- Carries 63 A from a clamped wire into the neutral conductor of a breaker. Two per breaker, 600,000 a year.
- Datum: the terminal screw's axis, where its tip stands on the tongue's upper face. Outward is toward the wire.
- The M5 screw presses down with about 2,000 N; a steel cage pulls the wire up against the underside.
- The cage is 7.6 mm wide inside and must slip over the tongue's outer end.
- The case carries the outer end: two shoulders 2.2 mm above the datum, 5.8 mm apart, in a space 5.0 to 6.7 mm outward. Above them it is 9 mm wide, up to 4.2 mm.
- Between screw and conductor the tongue crosses a wall of the case, 4.2 to 5.4 mm inward of the axis. The slot there is 5.8 mm wide and 1.7 mm high, from 1.65 mm below the datum to 0.05 mm above it.
- The neutral conductor, 3 mm round, lies against the underside and ends 5.6 mm inward of the axis. It needs a brazed lap.
- Indoor air, -25 to +40 °C.

Current and clamping set the section. A copper strip 5.6 x 1.6 mm gives 9 mm², so 63 A runs at 7 A/mm². It also passes between the shoulders with 0.2 mm to spare. The screw and the wire squeeze it from both sides, so it sees little bending.

The outer end turns up at an inside radius of 1.3 mm and widens into two ears, 7.4 mm across. They hang on the shoulders, so the case holds the tongue without a fastener, and they still pass through the 7.6 mm cage.

Inward the strip runs to 9.5 mm from the axis, which gives the conductor a lap of 3.9 mm for brazing.

One thickness and one bend suit progressive stamping. Tin plating keeps the clamped face from oxidising.

CAD program (FreeCAD, mm):

```python
"""Neutral tongue."""

import math

import FreeCAD as App
import Part
from FreeCAD import Vector

SCREW_X = 31.5
EAR_Z = 30.7
TONGUE_Z, TONGUE_T, TONGUE_W, TONGUE_R, TIP_X, TIP_Z = 26.9, 1.6, 5.6, 1.3, 37.3, 32.5
EARS = (7.4, TIP_Z - EAR_Z - 0.05)  # the tip hangs on the shoulders of its mouth
TONGUE_TOP = TONGUE_Z + TONGUE_T
NEUTRAL_END = 22


def strip(inner, tip, top, t, w, r):
    """Strip t x w, bent up at inside radius r, its upper side at z = 0."""
    y = -w / 2
    x_in, x_out = tip - t / 2, tip + t / 2
    bend = Vector(x_in - r, y, r)
    diagonal = Vector(math.sqrt(0.5), 0, -math.sqrt(0.5))

    a = Vector(inner, y, -t)
    b = Vector(bend.x, y, -t)
    c = Vector(x_out, y, bend.z)
    d = Vector(x_out, y, top)
    e = Vector(x_in, y, top)
    f = Vector(x_in, y, bend.z)
    g = Vector(bend.x, y, 0)
    h = Vector(inner, y, 0)

    profile = Part.Wire([
        Part.makeLine(a, b),
        Part.Arc(b, bend + diagonal * (r + t), c).toShape(),
        Part.makeLine(c, d),
        Part.makeLine(d, e),
        Part.makeLine(e, f),
        Part.Arc(f, bend + diagonal * r, g).toShape(),
        Part.makeLine(g, h),
        Part.makeLine(h, a),
    ])
    return Part.Face(profile).extrude(Vector(0, w, 0))


tip = TIP_X - SCREW_X
top = TIP_Z - TONGUE_TOP

tongue = strip(NEUTRAL_END - SCREW_X, tip, top, TONGUE_T, TONGUE_W, TONGUE_R)
ears = Part.makeBox(
    TONGUE_T, EARS[0], EARS[1], Vector(tip - TONGUE_T / 2, -EARS[0] / 2, top - EARS[1])
)

result = tongue.fuse(ears).removeSplitter()
Part.show(result)
```
